A weigh bucket hangs on a load cell. To empty it, a solenoid beneath pushes up a pin on the bucket's latch. This part sits on the solenoid's plunger and moves the pin.

- The plunger is upright, with an M6 thread 10 mm long above a flat shoulder 8 mm across. It may turn about its axis at any time.
- The pin is level, 7 mm thick, and points at the plunger's axis. Its own axis is 6.5 mm above the shoulder at rest, and its tip stops 7.4 mm from the plunger's axis.
- The latch plate that carries the pin is 20.4 mm from that axis.
- During the 10 mm stroke the pin wanders up to 1.3 mm sideways.
- At rest nothing may touch the pin, even when a dose lets the bucket sink by 0.3 mm.
- The plunger must also draw the pin back down.
- Force up to 45 N; near dry food; 500 a year.

Because the plunger may turn, whatever holds the pin has to be round. A spool does it: the lower rim lifts the pin, the upper one brings it back to 0.5 mm above rest, and sideways wander doesn't matter. The latch's own spring pulls the pin down the last 0.5 mm, which the spool must leave free for the scale.

The groove is 8 mm wide, which leaves the 7 mm pin 0.5 mm below and above. With the bucket 0.3 mm down there is still 0.2 mm, so the scale stays free. The lower rim is 2.5 mm thick, and that puts the groove at the right height over the shoulder.

The rims are 30 mm across. They overlap the pin by 7.6 mm and stay 5.4 mm clear of the latch plate. The waist is 10 mm, 2.4 mm short of the pin's tip, and leaves a 2 mm wall round the M6 thread.

I turn it from 304 bar: grooved, tapped and parted off.

The model, in OpenSCAD:

```openscad
// Plunger spool.

$fn = 96;

LEVER_PIN_D = 7;
SPOOL_D = 30;
SPOOL_RIM = 2.5;
SPOOL_GAP = 0.5;

core_d = 10;
bore_r = 3;
lead = 0.5;
eps = 0.01;

groove = SPOOL_RIM + LEVER_PIN_D + 2 * SPOOL_GAP;
height = groove + SPOOL_RIM;

// A spool along z, chamfered at both ends.
module spool() {
    rotate_extrude()
        polygon([
            [0, 0],
            [SPOOL_D / 2 - lead, 0],
            [SPOOL_D / 2, lead],
            [SPOOL_D / 2, SPOOL_RIM],
            [core_d / 2, SPOOL_RIM],
            [core_d / 2, groove],
            [SPOOL_D / 2, groove],
            [SPOOL_D / 2, height - lead],
            [SPOOL_D / 2 - lead, height],
            [0, height]
        ]);
}

difference() {
    spool();
    translate([0, 0, -eps])
        cylinder(r = bore_r, h = height + 2 * eps);
}
```
